- Turns a dividing head's spindle by one fortieth of a turn for each turn of the worm.
- Worm: steel, single start, right-hand, module 2, 20 degree flanks in axial section, 31 mm pitch diameter, 35 mm over the tips, 55.5 mm from the spindle axis.
- Spindle seat: 45.05 mm diameter, 32 mm long, between a front shoulder and a circlip. The worm's axis crosses 10 mm behind the shoulder. Key 14 mm wide, standing 3.5 mm above the seat.
- For quick indexing the worm swings out to 61.1 mm from the spindle axis and 4 mm rearward. It must then clear the wheel.
- The wheel enters through a 92 mm bore.
- Load: 60 Nm, by hand, at low speed, in semi-fluid gear grease.
- 400 a year.

Forty teeth of module 2 give an 80 mm pitch circle, so 60 Nm puts 1,500 N on the mesh. The worm is steel and slides all the time, so the wheel is aluminium bronze CuAl10.

A plain spur-like rim would touch the worm at points. I throat the rim and cut the gaps to the worm's envelope, so each tooth bears along a line across the 20 mm face. The rim is 86 mm over its edges. With the worm swung out, 61.1 - 17.5 - 43 leaves just over 0.6 mm, so the rim can hardly grow.

The toothed part sits against the shoulder, centred on the worm. A 66 mm hub runs 12 mm further back to fill the 32 mm seat and lengthen the key's hold. The 45 mm bore presses on by 0.05 mm, and the keyway goes right through so that it can be broached.

The blank is turned from bronze tube; the teeth are hobbed, as a form cutter that mills gap by gap would miss the worm's envelope. The hob has the worm's form, but is 36 mm over its tips to cut the root clearance, and is fed straight in to 55.5 mm between the axes.

The model, in FreeCAD:

```python
"""Worm wheel. Throated: the flanks are the worm's envelope, so that each tooth bears along a line.

z runs forward along the spindle's axis from the plane of the worm's axis; the spindle's shoulder is at z = 10.
"""

import FreeCAD as App
import Part
from FreeCAD import Vector
from math import atan2, degrees, hypot, pi, radians, sqrt, tan

WHEEL_KEY = (14, 9, 28, 5.5, 3.8)
MODULE = 2
WHEEL_TEETH = 40
WHEEL_W = 20
WHEEL_L = 32
WHEEL_BORE = 45
WHEEL_HUB = 66
WORM_D = 31
WORM_LEAD = pi * MODULE
WORM_BACKLASH = 0.05
WHEEL_D = MODULE * (WHEEL_TEETH + 3)
WHEEL_THROAT = WORM_D / 2 - MODULE
WORM_DROP = (MODULE * WHEEL_TEETH + WORM_D) / 2
Z = Vector(0, 0, 1)


def turned(*corners):
    """A half section of (diameter, z) corners, revolved about z; a third number chamfers its corner."""
    at, points = [Vector(c[0] / 2, 0, c[1]) for c in corners], []
    for i, corner in enumerate(corners):
        ends = (at[i - 1], at[(i + 1) % len(at)])
        points += [at[i] + (end - at[i]).normalize() * corner[2] for end in ends] if any(corner[2:]) else [at[i]]
    return Part.Face(Part.makePolygon(points + points[:1])).revolve(Vector(), Z, 360)


def keyway(d, key):
    return Part.makeBox(d / 2 + key[4], key[0], 100, Vector(0, -key[0] / 2, -50))


def wheel_blank():
    bottom, step, top = WHEEL_W / 2 - WHEEL_L, -WHEEL_W / 2, WHEEL_W / 2
    blank = turned(
        (WHEEL_BORE, bottom),
        (WHEEL_HUB, bottom, 0.5),
        (WHEEL_HUB, step),
        (WHEEL_D, step),
        (WHEEL_D, top),
        (WHEEL_BORE, top, 1),
    )
    blank = blank.cut(Part.makeTorus(WORM_DROP, WHEEL_THROAT))
    # Turned by half a pitch, so that the seams of the rim fall in a tooth gap
    return blank.rotated(Vector(), Z, 180 / WHEEL_TEETH)


def wheel_flank(inward, z, side):
    """The point of the wheel that the worm's flank touches, at height z and so far inward of the worm's axis."""
    r, slope, per_radian = hypot(inward, z), tan(radians(20)), WORM_LEAD / 2 / pi
    along = side * (WORM_LEAD / 4 + WORM_BACKLASH / 2 - (r - WORM_D / 2) * slope) + per_radian * atan2(z, inward)
    contact = (inward - WORM_D / 2) / (side * slope * inward / r + per_radian * z / r**2)
    turn = App.Rotation(Z, degrees((along - contact) / (WORM_DROP - WORM_D / 2)))
    return turn.multVec(Vector(WORM_DROP - inward, contact, z))


def spline(points):
    curve = Part.BSplineCurve()
    curve.interpolate(points)
    return curve.toShape()


def wheel_gap(z):
    """The section at height z of the tooth gap on +x, with a round root."""
    tip, root = [sqrt((WORM_D / 2 + k * MODULE) ** 2 - z**2) for k in (1, 1.25)]
    rim = WORM_DROP - WHEEL_D / 2 + 0.4
    left, right = [[wheel_flank(tip + (rim - tip) * k / 4, z, side) for k in range(5)] for side in (1, -1)]
    return Part.Wire([
        Part.Arc(right[0], Vector(WORM_DROP - root, (left[0].y + right[0].y) / 2, z), left[0]).toShape(),
        spline(left),
        Part.LineSegment(left[-1], right[-1]).toShape(),
        spline(right[::-1]),
    ])


gap = Part.makeLoft([wheel_gap((WHEEL_W / 2 + 0.5) * k / 3) for k in range(-3, 4)], True, False, False, 8)
gaps = [gap.rotated(Vector(), Z, (k + 0.5) * 360 / WHEEL_TEETH) for k in range(WHEEL_TEETH)]
wheel = wheel_blank().cut(gaps)
wheel = wheel.cut(keyway(WHEEL_BORE, WHEEL_KEY))

result = wheel
Part.show(result)
```
